A sprue picker's arm swings on an upright shaft. This part holds the shaft's two bearings above the base plate. Heights count from the plate's top face.

- Plate: 50 H7 bore on the swing axis; four 9 mm holes for M8 screws from below, on a 70 mm circle.
- Bearings: two 6205 (25 x 52 x 15), undersides at 7 and 40 mm, with a spacer between their outer rings.
- Under the lower bearing: a shaft nut, 38 across and 7 high, already on the shaft when it is lowered in from above.
- On the upper bearing: a retaining ring, 72 across and 4 thick, with four M4 screws on a 61 mm circle.
- Load: a tilting moment of 25 N m, and 880 N sideways from the swing drive, 89 mm up.
- Room: 100 mm across between levelling screws; the swinging frame passes at 71 mm.
- 300 a year.

The two bearings must share one axis, so I make their seats a single 52 mm bore, cut in the same chucking as the outside. That makes it a turned part, in mild steel.

The bore runs down to a shoulder 7 mm above the plate. The shoulder is 4 mm wide and leaves a 44 mm throat, so the 38 mm nut passes through with the finished spindle. A 5 mm spigot, 49.95 across, centres the boss in the plate.

The 70 mm screw circle sets the outside. At 85 mm, an M8 thread has 5 mm of steel towards the bore and 3.5 mm outside. The upper bearing gets 25 / 0.033 = 760 N from tilting and 880 × 74.5 / 33 = 2,000 N from the drive, which this wall carries easily.

The top is 58 mm high, with a recess 72.3 across and 3.5 deep that locates the retaining ring. The 4 mm ring stands up to 1 mm proud. Each bearing may be 0.12 mm under its 15 mm width, so a recess 3 deep, its floor level with the upper bearing's top, would leave the outer races up to 0.24 mm loose. At 3.5 deep, the ring lands on the race, 0.26 to 0.5 mm clear of the floor. The 0.26 mm covers turning errors of 0.15 mm in the bore's depth and 0.1 mm in the spacer.

CAD program (build123d, mm):

```python
"""Swing boss."""

import math
from build123d import *

Z = Vector(0, 0, 1)
ORIGIN = (0, 0, 0)
PITCH = {3: 0.5, 4: 0.7, 5: 0.8, 6: 1, 8: 1.25, 10: 1.5, 12: 1.75}
LEAD_IN = 0.5
PLATE_T = 18
BOSS_D, BOSS_H = 85, 58
SPIGOT_D, SPIGOT_H, BOSS_THROAT = 50, 5, 44
BOSS_PCD, RETAINER_PCD = 70, 61
RETAINER_D, RETAINER_GAP = 72, 0.5  # the ring lands on the upper bearing's race, so much above the recess's floor
MAIN_BEARING = (25, 52, 15, 33.6)  # 6205: bore, outside, width, inner ring
BEARING_Z = (25, 58)
SHAFT_D, BEARING_D, BEARING_W = MAIN_BEARING[:3]
COLLAR_Z = BEARING_Z[1] + BEARING_W


def sin(degrees):
    return math.sin(math.radians(degrees))


def cos(degrees):
    return math.cos(math.radians(degrees))


def tan(degrees):
    return math.tan(math.radians(degrees))


def aim(at, axis, side=None):
    """The place at a point with z along axis and x along side."""
    return Plane(origin=at, x_dir=side, z_dir=axis).location


def bolt_circle(diameter, z, start=45):
    return [(diameter / 2 * cos(start + 90 * k), diameter / 2 * sin(start + 90 * k), z) for k in range(4)]


def turned(profile, at=ORIGIN, axis=Z, mode=Mode.ADD):
    """A body of revolution through (diameter, height) corners."""
    with BuildSketch(Plane(aim(at, axis) * Plane.XZ.location)) as half:
        Polygon(*[(d / 2, h) for d, h in profile], align=None)
    revolve(half.sketch, Axis(at, axis), mode=mode)


def drill_point(d, depth):
    return [(d, depth), (0, depth + d / 2 / tan(59))]


def tapped(spots, axis, d, depth):
    """Blind threads, drilled three pitches deeper."""
    core = round(d - PITCH[d] + 0.01, 1)
    for at in spots:
        turned([(0, 0), (d, 0), (d, depth), (core, depth), *drill_point(core, depth + 3 * PITCH[d])], at, axis, Mode.SUBTRACT)


def seat(spots, axis, d, depth):
    """Fitted bores with a lead-in."""
    for at in spots:
        turned([(0, 0), (d + 2 * LEAD_IN, 0), (d, LEAD_IN), (d, depth), (0, depth)], at, axis, Mode.SUBTRACT)


shoulder, recess = BEARING_Z[0] - PLATE_T, COLLAR_Z - PLATE_T - RETAINER_GAP
spigot = SPIGOT_D - 0.05
with BuildPart() as boss:
    turned([(BOSS_THROAT, -SPIGOT_H), (spigot - 1, -SPIGOT_H), (spigot, LEAD_IN - SPIGOT_H), (spigot, 0), (BOSS_D, 0),
            (BOSS_D, BOSS_H - 1), (BOSS_D - 2, BOSS_H), (BOSS_THROAT, BOSS_H)])
    seat([(0, 0, BOSS_H)], -Z, RETAINER_D + 0.3, BOSS_H - recess)
    seat([(0, 0, recess)], -Z, BEARING_D, recess - shoulder)
    tapped(bolt_circle(BOSS_PCD, 0), Z, 8, 14)
    tapped(bolt_circle(RETAINER_PCD, recess), -Z, 4, 10)

result = boss.part
```
